Design the fixed base of a bench-size robot arm. It holds the first axis's reducer and hides its motor.

Datum: the upright axis at the mounting face, X forward.

- Below: four M8 screws on a 138 mm square; two 6 mm dowels, 8 mm proud, at (50, ±72).
- Reducer: ring 110 mm, its back face at height 158; 86 mm pilot, 11 mm long, below it; eight M5 on a 98 mm circle.
- Motor: 60 mm square, 120 mm long, axis at X −95, top face at height 124, belt above; it comes in from below.
- Turning link above, from height 188. At the axis's zero, a 6 mm rod stands upright at X 73, in a notch of both parts.
- Stop pin: 8 x 35 mm, pressed in at X −62, top at height 196.
- Connector plate behind: 78 x 140 mm, centre height 88, seated at X −150, four M4 at ±33 and ±62.
- One M4 earth screw.
- Peak 178 N m, tipping and turning.
- 120 a year.

A round column for the reducer and a box behind it for the motor make one hollow body, open below. At 120 a year I sand cast it upright in A356 on one core, with walls mostly 5 to 6 mm thick and flanks that lean 1.2° for draft.

A 12 mm bulkhead under height 158 carries the reducer. It is bored 86 mm for the pilot, and its M5 threads run right through. The column just below it measures about 144/133 mm, so 178 N m gives some 2 N/mm².

The foot is 160 mm square and 18 mm thick. Tipping puts 178 / (2 x 0.138) = 645 N on each screw. One dowel enters a hole, the other a slot.

The column ends at height 186, which leaves 2 mm under the turning link. A solid boss inside the rim grips 25 mm of the stop pin. The rear opening for the leads lies within a milled land for the connector plate. A notch in the top rim takes a rod for zeroing.

The model, in CadQuery:

```python
"""Base."""

import math
import cadquery as cq

STOCK = 2
DRAFT = 1.5  # degrees; the flanks of this casting lean 0.3 less
BASE_R, BASE_TOP, BASE_FOOT, BASE_FOOT_T = 72, 186, 160, 18
BOX_BACK, BOX_HALF, BOX_TOP = -150, 58, 182
RING_D, RING_CIRCLE, RING_SCREWS, CAP_D = 110, 98, 8, 86
NOTCH_D = 6
NOTCH_L = 5
J1_NOTCH = 73
J1_RING_Z = 158
STOP_R = 62
STOP_PIN_D = 8
STOP_DEPTH = 25
STOP_BOSS = 28
BASE_BOLTS, BASE_DOWELS = 69, [(50, 72), (50, -72)]
PANEL_Z = 88
PANEL = (78, 140)
PANEL_SCREWS = (33, 62)
BASE_EARTH = (-112, 0)


def slab(x0, x1, half, r, levels):
    """A solid through a rounded rectangle at levels (z, inset)."""
    sections = [
        cq.Sketch()
        .rect(x1 - x0 - 2 * inset, 2 * (half - inset))
        .vertices()
        .fillet(r - inset)
        .moved(cq.Location(cq.Vector((x0 + x1) / 2, 0, z)))
        for z, inset in levels
    ]
    return cq.Workplane("XY").placeSketch(*sections).loft(ruled=True)


def turned(profile):
    """A solid of revolution about Z through points (diameter, z)."""
    return (
        cq.Workplane("XZ")
        .polyline([(d / 2, z) for d, z in profile])
        .close()
        .revolve(360, (0, 0, 0), (0, 1, 0))
    )


def rod(d, z0, z1, at=(0, 0)):
    return cq.Workplane("XY", origin=(*at, z0)).circle(d / 2).extrude(z1 - z0)


CLEARANCE_M8 = 9
POINT = math.tan(math.radians(20)) / 2  # of a 140 degree drill, for each mm of diameter
LEAD = 0.5
PLAY = 0.04
TIGHT = 0.02
SLOT_RUN = 1  # between the centres of its round ends


def reamed(d, depth, beyond=0.6):
    """A reamed hole down from the origin; beyond: how much deeper the drill goes."""
    core, deep = round(d - 0.2, 1), depth + beyond
    return turned([(0, -deep - POINT * core), (core, -deep), (core, -depth), (d, -depth), (d, 0), (0, 0)])


# Outer skin
lean = math.tan(math.radians(DRAFT - 0.3))
skin = (
    turned([
        (0, -STOCK),
        (2 * (BASE_R + 3), -STOCK),
        (2 * (BASE_R + 3 - lean * BASE_TOP), BASE_TOP + STOCK),
        (0, BASE_TOP + STOCK),
    ])
    .union(slab(BOX_BACK - 5, 0, BOX_HALF + 2, 18, [
        (-STOCK, 0),
        (BOX_TOP - 8, lean * BOX_TOP),
        (BOX_TOP - 3, lean * BOX_TOP + 2),
        (BOX_TOP, lean * BOX_TOP + 7),
    ]))
    .union(slab(-BASE_FOOT / 2, BASE_FOOT / 2, BASE_FOOT / 2, 12, [(-STOCK, 0), (BASE_FOOT_T, 0.6)]))
)

# Round the inside corners where the column, the box and the foot meet
column_seams = cq.selectors.BoxSelector((-70, -60.5, BASE_FOOT_T - 1), (70, 60.5, BOX_TOP + 1))
foot_seams = cq.selectors.BoxSelector((-81, -61, 0), (-79, 61, BASE_FOOT_T - 1))
skin = skin.edges(column_seams + foot_seams).fillet(2.5)

# Room inside
floor = J1_RING_Z - 12
stop_boss = (
    cq.Workplane("XY", origin=((8 - STOP_R - BASE_R) / 2, 0, J1_RING_Z))
    .rect(8 - STOP_R + BASE_R, STOP_BOSS)
    .extrude(BASE_TOP + STOCK - J1_RING_Z)
    .edges("|Z")
    .fillet(4)
)
room = (
    slab(BOX_BACK + 6, 0, BOX_HALF - 4, 13, [(-STOCK - 1, 0), (BOX_TOP - 10, 3), (BOX_TOP - 6, 7)])
    .cut(rod(2 * BASE_R - 1, floor, BASE_TOP))
    .union(turned([
        (0, -STOCK - 1),
        (139, -STOCK - 1),
        (133, floor - 3),
        (127, floor),
        (81, floor),
        (81, J1_RING_Z + STOCK),
        (125, J1_RING_Z + STOCK),
        (131, J1_RING_Z + STOCK + 3),
        (131, BASE_TOP + STOCK + 1),
        (0, BASE_TOP + STOCK + 1),
    ]))
    .cut(stop_boss)
)

# Casting, faced at the foot and at the top
base = skin.cut(room).intersect(
    cq.Workplane("XY").box(800, 800, BASE_TOP, centered=(True, True, False))
)

# Foot: bolts, a dowel hole and a dowel slot
bolts = (
    cq.Workplane("XY")
    .rarray(2 * BASE_BOLTS, 2 * BASE_BOLTS, 2, 2)
    .circle(CLEARANCE_M8 / 2)
    .extrude(BASE_FOOT_T + 1)
)
dowel_hole = reamed(6, 10).rotate((0, 0, 0), (1, 0, 0), 180).translate((*BASE_DOWELS[0], 0))
dowel_slot = (
    cq.Workplane("XY", origin=(*BASE_DOWELS[1], 0))
    .slot2D(SLOT_RUN + 6 + PLAY, 6 + PLAY, 90)
    .extrude(10)
)
base = base.cut(bolts).cut(dowel_hole).cut(dowel_slot)

# Seat of the J1 gear
cap_seat = turned([
    (0, -13),
    (CAP_D, -13),
    (CAP_D, -LEAD),
    (CAP_D + 2 * LEAD, 0),
    (0, 0),
]).translate((0, 0, J1_RING_Z))
ring_screws = (
    cq.Workplane("XY", origin=(0, 0, J1_RING_Z))
    .polarArray(RING_CIRCLE / 2, 180 / RING_SCREWS, 360, RING_SCREWS)
    .circle(5 / 2)
    .extrude(-14)
)
base = base.cut(rod(RING_D + 2, J1_RING_Z, BASE_TOP)).cut(cap_seat).cut(ring_screws)

# Stop pin, notch and earth screw
base = (
    base
    .cut(reamed(STOP_PIN_D - TIGHT, STOP_DEPTH).translate((-STOP_R, 0, BASE_TOP)))
    .cut(rod(NOTCH_D, BASE_TOP - NOTCH_L, BASE_TOP, (J1_NOTCH, 0)))
    .cut(rod(4, BOX_TOP - 8, BOX_TOP, BASE_EARTH))
)

# Panel seat, its opening and its screws
panel_plane = cq.Workplane("YZ", origin=(BOX_BACK, 0, PANEL_Z))
panel_seat = panel_plane.rect(PANEL[0] + 2, PANEL[1] + 2).extrude(-6).edges("|X").fillet(9)
opening = (
    cq.Workplane("YZ", origin=(BOX_BACK, 0, PANEL_Z))
    .rect(2 * 28, 2 * 57)
    .extrude(11)
    .edges("|X")
    .fillet(9)
)
panel_screws = (
    cq.Workplane("YZ", origin=(BOX_BACK, 0, PANEL_Z))
    .rarray(2 * PANEL_SCREWS[0], 2 * PANEL_SCREWS[1], 2, 2)
    .circle(4 / 2)
    .extrude(11)
)
base = base.cut(panel_seat).cut(opening).cut(panel_screws)

result = base
```
